- Closes the base end of a double-acting cylinder and stops its piston.
- Datum: the end face of the barrel, which is 60 mm outside and 50 mm inside, of weldable steel. Its end is bevelled for welding, 4 mm deep and 2.4 mm long.
- An oil port enters the barrel's side through a 10 mm hole, 14 mm from the datum.
- The piston must stop 14 mm from the datum, and oil must still reach it there.
- Outside, a mounting eye with a 30 × 20 mm foot is welded on, 10 mm from the datum.
- Pressure: 200 bar, with knocks to 250 bar.
- 120 a year.

One turned piece of S355 does the closing, centring and stopping. At 250 bar the oil pushes it off with π/4 × 50² × 25 = 49 kN. A bevel 4 mm deep matches the barrel's and makes a V for the weld, whose stress is about 49,000 / (π × 56 × 4) = 70 MPa.

Behind the bevel a 4 mm spigot fits the bore with 0.1 mm of play. It centres the cap and backs the weld's root.

From there a nose of 44 mm diameter runs on to 14 mm, where it stops the piston. It leaves a 3 mm ring of space to the bore, so oil from the port gets round it and under the piston for the next stroke. The outer face is flat for the eye's foot.

CAD program (FreeCAD, mm):

```python
"""Jaw cap."""

import FreeCAD as App
import Part
from FreeCAD import Vector

LEAD = 1  # lead-in chamfer of bores, pins and tubes
CAP_SPIGOT, CAP_NOSE, NOSE_GAP = 4, 14, 3
ROOT_FACE, BEVEL_SLOPE = 1, 0.6
PISTON_PLAY = 0.1

bore, outside, cap = 50, 60, 10
cap_weld = (outside - bore) / 2 - ROOT_FACE


def lathe(*corners):
    """Revolves a half section, given as (radius, z), about z."""
    points = [Vector(x, 0, z) for x, z in corners]
    face = Part.Face(Part.makePolygon(points + points[:1]))
    return face.revolve(Vector(0, 0, 0), Vector(0, 0, 1), 360)


r, spigot, nose = outside / 2, (bore - PISTON_PLAY) / 2, bore / 2 - NOSE_GAP
result = lathe(
    (0, -cap), (r - LEAD, -cap), (r, LEAD - cap),
    (r, -BEVEL_SLOPE * cap_weld), (r - cap_weld, 0),
    (spigot, 0), (spigot, CAP_SPIGOT - LEAD / 2), (spigot - LEAD / 2, CAP_SPIGOT),
    (nose, CAP_SPIGOT), (nose, CAP_NOSE - LEAD), (nose - LEAD, CAP_NOSE), (0, CAP_NOSE))

Part.show(result)
```
